A dark band closes the head of a delivery robot between the upper body, which ends 880 mm above the floor, and a glowing ring under the top cap. From the robot's centre, the head is 442 mm wide and 464 long with R80 corners; the body below is 420 x 440. The ring's underside follows the cap's crown, supplied as a surface, 8.1 mm lower: about 947 up at the rear, 901 at the sides, 916 in front. The cap's six screw bosses end at 98 either side, 203 behind, 940 up; 193 either side, 30 behind, 905 up; and 80 either side, 200 ahead, 913 up. The 3.5 x 13 screws come from below. Microphones sit at the rear, 932 up, at 0 and 11 right; a camera with a 6.4 mm neck looks out in front, 901 up. A speaker 150 wide stands low at the rear. Yearly need: 1,500.

One ring with a curved top edge, six screw towers and 1,500 a year calls for a moulding. Black ABS needs no paint. The wall is 3 mm. It starts 0.5 mm above the body and flares outward up to 895 mm, which takes the head from the body's width to its own. The top edge follows the crown 8.2 mm down, leaving 0.1 mm for the ring's adhesive.

Six hollow towers rise from tongues on the lower edge to the cap's bosses. An 8.5 mm bore lets screw and driver up from below to a 3 mm end wall, so no screw shows. Without the bore, a 13 mm screw would never reach a boss 940 mm up.

A slot 160 mm wide under the rear edge lets the sound out. The microphone holes, 6 and 4 mm, and the 7 mm camera hole run across the mould's draw, so they are drilled in a jig. The rear also has a sunk field of 21 x 16 mm, formed by a slide.

The model, in FreeCAD:

```python
"""Head band."""

import math

import FreeCAD as App
import Part
from FreeCAD import Vector

WALL = 3
CORNER_R, RIB_ROOT_R = WALL / 2, WALL / 4  # inside corners of the mouldings: between walls, and at the roots of ribs
SIDES = (1, -1)
HEAD = (442, 464, 80)
BAND_Z = 880.5
BAND_KNEE = 895
BAND_FLARE = 13
GUIDE_T = 5
BOND = 0.1
SPEAKER_SLOT, MIC_PORTS, MIC_Z, EYE_D, EYE_Z = (160, 890), ((0, 6), (11, 4)), 932, 7, 901
BAND_RECESS, BAND_RECESS_AT = (21, 16, 0.8), (146, 907)
CROWN_STEP_X, CROWN_STEP_Y = 45, 40
CROWN = [  # heights of the cap from the middle outward, a row for each step from the rear to the front
    (954, 954, 953, 951, 943, 927), (959, 959, 958, 955, 943, 918), (957, 957, 956, 952, 937, 911),
    (948, 948, 948, 945, 932, 908), (940, 940, 940, 939, 930, 907), (936, 936, 936, 936, 929, 907),
    (934, 934, 934, 934, 929, 907), (934, 934, 934, 934, 929, 907), (934, 934, 934, 934, 929, 907),
    (934, 934, 934, 934, 929, 907), (934, 934, 934, 934, 927, 907), (932, 932, 931, 929, 921, 906),
    (921, 921, 920, 918, 913, 903)]
TOWER_FOOT = 22
TOWERS = [(s * x, y, z) for s in SIDES for x, y, z in ((98, -203, 940), (193, -30, 905), (80, 200, 913))]
TAPPING_CLEAR = 4


def rounded(outline, inset=0, z=0):
    r = outline[2] - inset
    x, y = outline[0] / 2 - inset - r, outline[1] / 2 - inset - r
    corners = ((x, -y, 270), (x, y, 0), (-x, y, 90), (-x, -y, 180))
    arcs = [Part.makeCircle(r, Vector(cx, cy, z), Vector(0, 0, 1), a, a + 90) for cx, cy, a in corners]
    edges = []
    for arc, following in zip(arcs, arcs[1:] + arcs[:1]):
        edges += [arc, Part.makeLine(arc.Vertexes[-1].Point, following.Vertexes[0].Point)]
    return Part.Wire(edges)


def level(edges, z):
    """Those of the edges that lie level at height z."""
    found = []
    for edge in edges:
        first, last = edge.ParameterRange
        if all(abs(edge.valueAt(t).z - z) < 0.01 for t in (first, (first + last) / 2, last)):
            found.append(edge)
    return found


def bend_radii(wall):
    """Of a moulding's ridges and of its valleys, `wall` under its outer face: the wall keeps its thickness round a corner."""
    return CORNER_R + WALL - wall, CORNER_R + wall


def stack(outline, rows):
    """A solid through rounded rectangles, one for each row; a third size in a row rounds its edge."""
    solid = Part.makeLoft([rounded(outline, inset, z) for inset, z, *_ in rows], True, True).removeSplitter()
    for _, z, *radius in rows:
        if radius:
            solid = solid.makeFillet(radius[0], level(solid.Edges, z))
    return solid


def peg(place, d, z0, z1, draft=1.0):
    """A drafted peg that is d across at z0 and grows toward z1: a boss, or the pin that cores it."""
    grown = d + 2 * abs(z1 - z0) * math.tan(math.radians(draft))
    low, high = (d / 2, grown / 2) if z1 > z0 else (grown / 2, d / 2)
    return Part.makeCone(low, high, abs(z1 - z0), Vector(place[0], place[1], min(z0, z1)))


def crown():
    """All that lies under the cap's crowned face, a step past the table on every side."""
    rows = [(*row, 2 * row[-1] - row[-2]) for row in CROWN]
    rows = [[2 * a - b for a, b in zip(*rows[:2])], *rows, [2 * a - b for a, b in zip(*rows[:-3:-1])]]
    last = len(rows[0]) - 1
    sections = []
    for k, row in enumerate(rows):
        y = (k - len(rows) // 2) * CROWN_STEP_Y
        points = [Vector(i * CROWN_STEP_X, y, row[abs(i)]) for i in range(-last, last + 1)]
        spline = Part.BSplineCurve()
        spline.interpolate(Points=points, Parameters=[float(i) for i in range(len(points))])
        sides = Part.makePolygon([points[-1], Vector(points[-1].x, y, 800), Vector(points[0].x, y, 800), points[0]])
        sections.append(Part.Wire([spline.toShape(), *sides.Edges]))
    return Part.makeLoft(sections, True, False, False, 8)


def under_crown(drop):
    return crown().translated(Vector(0, 0, -drop))


GUIDE_DROP = WALL + BOND
BAND_DROP = GUIDE_DROP + GUIDE_T + BOND
BAND_LEAN = math.tan(math.radians(0.7))


def band_body(wall=0.0):
    ridge, _ = bend_radii(wall)
    return stack(HEAD, [(BAND_FLARE + 1.65 * wall, BAND_Z - 0.35 * wall), (1.2 + wall, BAND_KNEE + 0.35 * wall, ridge), (1.2 + wall - 80 * BAND_LEAN, BAND_KNEE + 80)])


BAND_PORTS = [(-1, x, MIC_Z, d) for x, d in MIC_PORTS] + [(1, 0, EYE_Z, EYE_D)]


def speaker_slot():
    depth = 20
    sections = []
    for drop in (0, depth):
        grow = drop * math.tan(math.radians(3))
        x, y, z = SPEAKER_SLOT[0] / 2 + grow, 22 + grow, SPEAKER_SLOT[1] - drop
        middle = -HEAD[1] / 2
        corners = [Vector(-x, middle - y, z), Vector(x, middle - y, z), Vector(x, middle + y, z), Vector(-x, middle + y, z)]
        sections.append(Part.makePolygon(corners + corners[:1]))
    return Part.makeLoft(sections, True, True)


def band_recess():
    """The sunk field in the band's rear, as the slide that forms it."""
    w, h, deep = BAND_RECESS
    x, z = BAND_RECESS_AT
    field = Part.Face(rounded((w, h, 2)))
    field.rotate(Vector(0, 0, 0), Vector(1, 0, 0), 90)
    field.translate(Vector(x, 10 - HEAD[1] / 2, z))
    return field.extrude(Vector(0, -50, 0)).cut(band_body(deep))


def tongue(x, y):
    r, length = TOWER_FOOT / 2, 40
    outline = Part.Wire([
        Part.makeLine(Vector(0, -r, 0), Vector(length, -r, 0)),
        Part.Arc(Vector(length, -r, 0), Vector(length + r, 0, 0), Vector(length, r, 0)).toShape(),
        Part.makeLine(Vector(length, r, 0), Vector(0, r, 0)),
        Part.Arc(Vector(0, r, 0), Vector(-r, 0, 0), Vector(0, -r, 0)).toShape()])
    solid = Part.Face(outline).extrude(Vector(0, 0, WALL))
    angle = math.degrees(math.atan2(0, x) if abs(x) > abs(y) else math.atan2(y, 0))
    solid.rotate(Vector(0, 0, 0), Vector(0, 0, 1), angle)
    solid.translate(Vector(x, y, BAND_Z))
    return solid


# each tower stands on a tongue from the band's lower edge
middle_of_wall = band_body(WALL / 2)
feet = [tongue(x, y).common(middle_of_wall) for x, y, _ in TOWERS]

band = band_body().cut(band_body(WALL))
band = band.common(under_crown(BAND_DROP))
band = band.fuse(feet).removeSplitter()
# the feet meet the wall in straight edges as long as a foot is wide
roots = [e for e in level(band.Edges, BAND_Z + WALL) if abs(e.Length - TOWER_FOOT) < 0.01]
band = band.makeFillet(CORNER_R, roots)

band = band.fuse([peg(tower, 13, tower[2], BAND_Z + 1) for tower in TOWERS]).removeSplitter()
# the towers' circles are smaller than the round ends of the feet
roots = [e for e in level(band.Edges, BAND_Z + WALL)
         if isinstance(e.Curve, Part.Circle) and e.Curve.Radius < TOWER_FOOT / 2 - CORNER_R]
band = band.makeFillet(CORNER_R, roots)

for tower in TOWERS:
    pin = peg(tower, 8.5, tower[2] - WALL, BAND_Z)
    band = band.cut(pin.makeFillet(RIB_ROOT_R, level(pin.Edges, tower[2] - WALL)))
for x, y, _ in TOWERS:
    band = band.cut(Part.makeCylinder(TAPPING_CLEAR / 2, 1000, Vector(x, y, 0)))
band = band.cut(speaker_slot())
band = band.cut(band_recess())
for end, x, z, d in BAND_PORTS:
    band = band.cut(Part.makeCylinder(d / 2, 8, Vector(x, end * (HEAD[1] / 2 - 2) - 4, z), Vector(0, 1, 0)))

result = band.removeSplitter()
Part.show(result)
```
